A seed drum takes vacuum and air through a flat, fixed valve plate of hard-anodised aluminium. Design the part that turns with the drum and rubs on that plate.

Datum: valve face and spindle axis. The plate has a 62 mm bore. The 30 mm spindle has an 8 mm key, 7 to 27 mm from the face, and the part must slide on over its free end unseen. The drum, 125 mm across, has its rear face at 10 mm. In that face are a 91 mm recess, 22 mm deep, sixteen 6 mm ports at 54 mm radius, and a 5.2 mm pin hole at 51 mm radius, midway between two ports.

A 35 mm liner tube ends at 35 mm. Three M5 tie rods at 32 mm radius pull drum and part together.

A spring presses with 330 N. Speed is 43 rpm, torque 3 N m, cleaning air 2.7 bar, in dust. Quantity: 25 a year.

Acetal runs dry on anodised aluminium. The rubbing area, less the valve's grooves, is about 7,000 mm², so 330 N gives 0.05 MPa, at 0.28 m/s at the rim. I turn the disc from rod; 25 a year would not repay a mould.

The flange is 125 mm across and 9.5 mm thick, which leaves 0.5 mm to the drum. Each of the 16 ports has a seat, 12 mm wide and 1.5 mm deep, for a 7 x 2.5 mm O-ring. The ring is left 2 mm of height, a squeeze of one fifth, to hold the cleaning air.

A 90.8 mm spigot enters the recess with 0.2 mm to swell. A longer boss holds the liner, whose end sets the 0.5 mm gap. The M5 threads are 14 mm deep, because acetal is soft.

The bore is 30.1 mm with a keyway, and a cone at its mouth finds the spindle. A 4.9 mm hole grips the pin that clocks the drum.

CAD program (FreeCAD, mm):

```python
"""Wear disc. Runs on the valve plate at z = 0, and drives the drum by its pin. The cone in its bore finds the spindle."""

import math

import FreeCAD as App
import Part
from FreeCAD import Vector

DRUM_TEETH = 32
KEY_W = 8
SPINDLE_D = 30
DRUM_D = 125
DRUM_Y1 = 558
DUCTS = DRUM_TEETH // 2
DUCT_R = 54
PORT_D = 6
SPIGOT_D = 90.8
SPIGOT_L = 20
HUB_BORE = SPINDLE_D + 0.1
SEAL_BORE, SEAL_CORD, SEAL_SEAT, WEAR_GAP = 7, 2.5, 1.5, 0.5  # an O-ring at each port, squeezed by a fifth, holds the cleaning air
PIN_R = 51
PIN_TURN = 180 / DUCTS
PIN_SEAT = (4.9, 6)
LINER_D = 35
LINER_Y1 = 533
LINER_SEAT = 10
BOSS_D = 50
TIE_R = 32
TIE_TAP = (5, 14)
VALVE_Y = 568
Z_AXIS = Vector(0, 0, 1)


def polar(r, angle):
    a = math.radians(angle)
    return r * math.cos(a), r * math.sin(a)


def disc(d, z0, z1, at):
    return Part.makeCylinder(d / 2, z1 - z0, Vector(at[0], at[1], z0))


def half_section(*points):
    """The face that turns about z, from (diameter, z) points."""
    corners = [Vector(d / 2, 0, z) for d, z in points]
    return Part.Face(Part.makePolygon(corners + corners[:1]))


PITCH = {3: 0.5, 4: 0.7, 5: 0.8, 6: 1, 8: 1.25, 10: 1.5, 12: 1.75, 16: 2}


def blind_hole(d, depth, thread=0):
    """A drilled hole down from the origin, with the drill's point; thread: the size that is tapped to that depth."""
    full = depth + (3 * PITCH[thread] if thread else 0)
    mouth = [(thread, 0), (thread, -depth), (d, -depth)] if thread else [(d, 0)]
    section = half_section((0, 0), *mouth, (d, -full), (0, -full - 0.3 * d))
    return section.revolve(Vector(0, 0, 0), Z_AXIS, 360)


def tapped(size, depth):
    return blind_hole(round(size - PITCH[size] + 0.01, 1), depth, size)


def hub_keyway(bore, z0, z1):
    return Part.makeBox(bore / 2 + 3.3, KEY_W, z1 - z0, Vector(0, -KEY_W / 2, z0))


DUCT_AT = [polar(DUCT_R, k * 360 / DUCTS) for k in range(DUCTS)]
TIE_AT = [polar(TIE_R, a) for a in (90, 210, 330)]
WEAR_T = VALVE_Y - DRUM_Y1 - WEAR_GAP
WEAR_SPIGOT = VALVE_Y - DRUM_Y1 + SPIGOT_L
SEAL_D = SEAL_BORE + 2 * SEAL_CORD

seat, end, socket = VALVE_Y - LINER_Y1, VALVE_Y - LINER_Y1 + LINER_SEAT, LINER_D + 0.2
section = half_section((HUB_BORE, 6), (HUB_BORE + 6, 0), (DRUM_D, 0), (DRUM_D, WEAR_T), (SPIGOT_D, WEAR_T), (SPIGOT_D, WEAR_SPIGOT - 1), (SPIGOT_D - 2, WEAR_SPIGOT),
                       (BOSS_D, WEAR_SPIGOT), (BOSS_D, end), (socket + 2, end), (socket, end - 1), (socket, seat), (HUB_BORE, seat))
# the section starts at the pin's angle, so that the keyway cuts away the seams in the bore
section = section.rotated(Vector(0, 0, 0), Z_AXIS, PIN_TURN)
wear = section.revolve(Vector(0, 0, 0), Z_AXIS, 360)
wear = wear.cut(hub_keyway(SPINDLE_D, 0, end))

holes = []
for at in DUCT_AT:
    holes.append(disc(PORT_D, 0, WEAR_T, at))
    holes.append(disc(SEAL_D, WEAR_T - SEAL_SEAT, WEAR_T, at))
holes.append(disc(PIN_SEAT[0], WEAR_T - PIN_SEAT[1], WEAR_T, polar(PIN_R, PIN_TURN)))
for x, y in TIE_AT:
    holes.append(tapped(*TIE_TAP).translated(Vector(x, y, WEAR_SPIGOT)))

result = wear.cut(holes).removeSplitter()
Part.show(result)
```
